- Keeps drips off the mains terminals in a chiller, and carries the front of the cold tank above: 23 N. The deck's gasket, 8,700 mm² of foam squeezed to about 0.04 N/mm², presses the tank down as well and adds some 150 N here.
- Datum: shelf's top, cabinet's middle, rear face of the front panel; x right seen from the rear, distances measured back from the panel, in mm.
- The front panel closes the front, the shelf the bottom. The shelf is also the drip tray under pump and hoses.
- On the front panel, with mains terminals: controller 71 × 29, 139 up, reaching 64 back; switches and fuse holder, 94 up, reaching up to 31 back.
- Tank: foam underside 164.8 up, from 53.5 back.
- Room: 157 between the shelf's rims; side-wall returns 1.2 back. The pump's end is 127 back, with 10 free under it.
- Shelf: M4 studs at x ±40, 132.3 back. Cables rise through holes up to 20 wide at x -64, -40 and -17, 108 back.
- Contents: terminal strip 48 × 20 high, relay 32 × 40, earth bar 28 × 11; each 76 long, fixings 64 apart.
- Pump lead enters at x -52, 112 up; probe and earth wires at x ±52, 137 up.
- Mains cord's earth: an M4 stud of its own in the back wall, x -52, 84 up.
- 1,000 a year.

Shelf and front panel already close two sides, so the box needs only a back wall, two cheeks and a roof. They are one piece of 1.2 mm galvanised steel, laser cut and folded, the roof last.

- **Roof.** It is 150 mm wide and 119 mm deep, so it covers the cheeks and sheds drips outside them. Only its rear 14 mm are narrower, 144 mm, and there the tank's foam covers the corners. A flat front edge fails: it ends 3 mm short of the panel, and water that runs forward drips onto the controller and switches. So that edge has a lip, turned up by 8 mm over the full width, and the water runs off at the sides. The tank bears on the roof about 34 mm from the back wall: 23 × 34/35 = 22 MPa at the bend, from the weight alone. The cheeks end 0.3 mm below it and catch it if it sags. With the gasket's 150 N it does, and lies on their front ends, 112 mm from the back: 173 × 34 × 78 × 190/(2 × 112² × 35) = 99 MPa at the bend. Such sheet yields at 140 or more, so it holds.
- **Foot.** It is turned backwards, under the pump's end. Turned inwards, its 18 mm would cover the cable holes in the shelf. The cheeks start 3 mm above the shelf, so a bead of sealant along the foot, from rim to rim, keeps the tray's water out.
- **Back wall.** It stands 5 mm from the pump and holds strip, relay and the mains cord's earth on clinched studs. The earth bar goes on the left cheek.
- **Entries.** A 14 mm hole takes the pump lead's bushing, and two 20 mm holes take grommets. Seven 4 mm holes are for tie mounts.

The model, in build123d:

```python
"""Electrical box. Back wall, cheeks and roof; the front panel shuts it. The roof is the tank's front seat; the cheeks end 0.3 under it.
The origin is on the bench under the cabinet's middle, y to the front: the shelf's top is at z = 241.2, the front panel's rear face at y = 244."""

from build123d import *

UP = (Align.CENTER, Align.CENTER, Align.MIN)
X, Y, Z = Vector(1, 0, 0), Vector(0, 1, 0), Vector(0, 0, 1)
BOTH = (-1, 1)
HEIGHT = 559
SHEET = 1.2
STAINLESS = 1
RELIEF = 1.5
CLEAR = {3: 4, 4: 5}
SHELF_Z = 240
POST_FOOT = 18
FOOT_HOLE = 11.5
SHELF_TOP = SHELF_Z + SHEET
TOP_Z = HEIGHT - STAINLESS
TANK_H = 127
FOAM = 20
GASKET_GAP = 4
STAND_AT = Vector(-15, -72, SHELF_TOP)
TANK_TOP = TOP_Z - GASKET_GAP
TANK_Z = TANK_TOP - TANK_H - STAINLESS
SEAT_Z = TANK_Z - FOAM
BOX_W, BOX_Y, BOX_DEPTH, ROOF_DEPTH, BOX_STUD_X = 150, 122, 112, 119, 40
ROOF_LIP = 8  # keeps water off the front panel's terminals
NUT_H = 5
WALL_Y = BOX_Y + SHEET
CHEEK_X = BOX_W / 2 - SHEET
STRIP_AT, RELAY_AT, EARTH_BAR_AT = BLOCKS = [Plane((0, WALL_Y, 325), X, Y), Plane((30, WALL_Y, 268), X, Y), Plane((-CHEEK_X, 185, 285), Z, X)]
FIXING_SPAN = 64
TAB = (6.3, 0.8, 8)
LUG_T = TAB[1]
LOOM_HOLE_D = 20
ENTRY_Y = 136
HIGH_LOOM_Z = 378
LOOM_X = -52
LOOM_HOLES = [Plane((-40, ENTRY_Y, SHELF_Z), X, Z), *[Plane((-i * LOOM_X, BOX_Y, HIGH_LOOM_Z), X, Y) for i in BOTH],
              Plane((-48, STAND_AT.Y, HIGH_LOOM_Z), X, Y)]  # in shelf, box and stand
PUMP_ENTRY = Plane((LOOM_X, WALL_Y, 353), X, Y)
BUSHING_HOLE_D = 14
TIE_HOLE_D = 4
BOX_STUDS = [Vector(i * BOX_STUD_X, BOX_Y + SHEET - FOOT_HOLE, SHELF_TOP) for i in BOTH]
BLOCK_STUDS = [Plane(at.location * Pos(i * FIXING_SPAN / 2, 0)) for at in BLOCKS for i in BOTH]
BOX_TIES = {"entry": Plane((LOOM_HOLES[0].origin.X, WALL_Y, 268), Z, Y), "wall left": Plane((-15, WALL_Y, 293), X, Y),
            "wall right": Plane((48, WALL_Y, 293), X, Y), "plug tie": Plane((CHEEK_X, 205, 282), Z, -X),
            "earth tie": Plane((-CHEEK_X, 165, 350), Z, X), "probe tie": Plane((CHEEK_X, 192, 358), Y, -X),
            "drip loop": Plane((8, BOX_Y, 358), X, -Y)}
CORD_STUD = Plane((LOOM_X, BOX_Y, 325), -Z, Y)
CORD_LUGS = [CORD_STUD.offset(SHEET + k * (LUG_T + NUT_H)) for k in (0, 1)]


def facing(point, way):
    return Plane(point, z_dir=way).location


def flange(at, out, up, length, height, t=SHEET, r=None, relief=RELIEF):
    """Right-angle flange with bend reliefs; `at` is the middle of its outside corner."""
    r = r or t
    plane, reach = Plane(at, x_dir=out, z_dir=out.cross(up)), r + 1.5 * t
    with BuildSketch(plane) as gap:
        Rectangle(reach, t, align=(Align.MAX, Align.MIN))
    extrude(gap.sketch, length / 2 + relief, both=True, mode=Mode.SUBTRACT)
    with BuildSketch(plane) as section:
        Polygon((-reach, 0), (0, 0), (0, height), (-t, height), (-t, t), (-reach, t), align=None)
        fillet(section.vertices().sort_by_distance((0, 0))[0], r + t)
        fillet(section.vertices().sort_by_distance((-t, t))[0], r)
    extrude(section.sketch, length / 2, both=True)


def pierce(points, way, d, t=SHEET):
    """Holes that enter a sheet at the points."""
    with Locations([facing(p, way) for p in points]):
        Cylinder(d / 2, t + 1, align=UP, mode=Mode.SUBTRACT)


def pierce_under(seats, d, t=SHEET):
    """Holes for parts that stand on a sheet at these planes."""
    for seat in seats:
        pierce([seat.origin], -seat.z_dir, d, t)


height, corner, middle, notch = SEAT_Z - SHELF_TOP, 2.5 * SHEET, (SEAT_Z + SHELF_TOP) / 2, 14
with BuildPart() as box:
    with Locations((0, BOX_Y + SHEET / 2, middle)):
        Box(BOX_W, SHEET, height)
    flange((0, BOX_Y, SEAT_Z), Z, Y, BOX_W - 2 * corner, ROOF_DEPTH, relief=corner)
    flange((0, BOX_Y + SHEET, SHELF_TOP), -Z, -Y, BOX_W - 2 * corner, POST_FOOT, relief=corner)
    with Locations((0, BOX_Y + (ROOF_DEPTH + notch) / 2, SEAT_Z - SHEET / 2)):
        Box(BOX_W, ROOF_DEPTH - notch, SHEET)
    flange((0, BOX_Y + ROOF_DEPTH, SEAT_Z - SHEET), Y, Z, BOX_W, ROOF_LIP)
    for i in BOTH:
        flange((i * BOX_W / 2, BOX_Y, middle), X * i, Y, height - 2 * corner, BOX_DEPTH, relief=corner)
        with Locations((i * (BOX_W - SHEET) / 2, BOX_Y + (BOX_DEPTH + notch) / 2, middle)):
            Box(SHEET, BOX_DEPTH - notch, height / 2 - SHEET - 0.3, align=UP)
    pierce(BOX_STUDS, Z, CLEAR[4])
    pierce_under(BLOCK_STUDS + CORD_LUGS[:1], 4)
    pierce_under(BOX_TIES.values(), TIE_HOLE_D)
    pierce_under([PUMP_ENTRY], BUSHING_HOLE_D)
    pierce([hole.origin for hole in LOOM_HOLES[1:3]], Y, LOOM_HOLE_D)

result = box.part
```
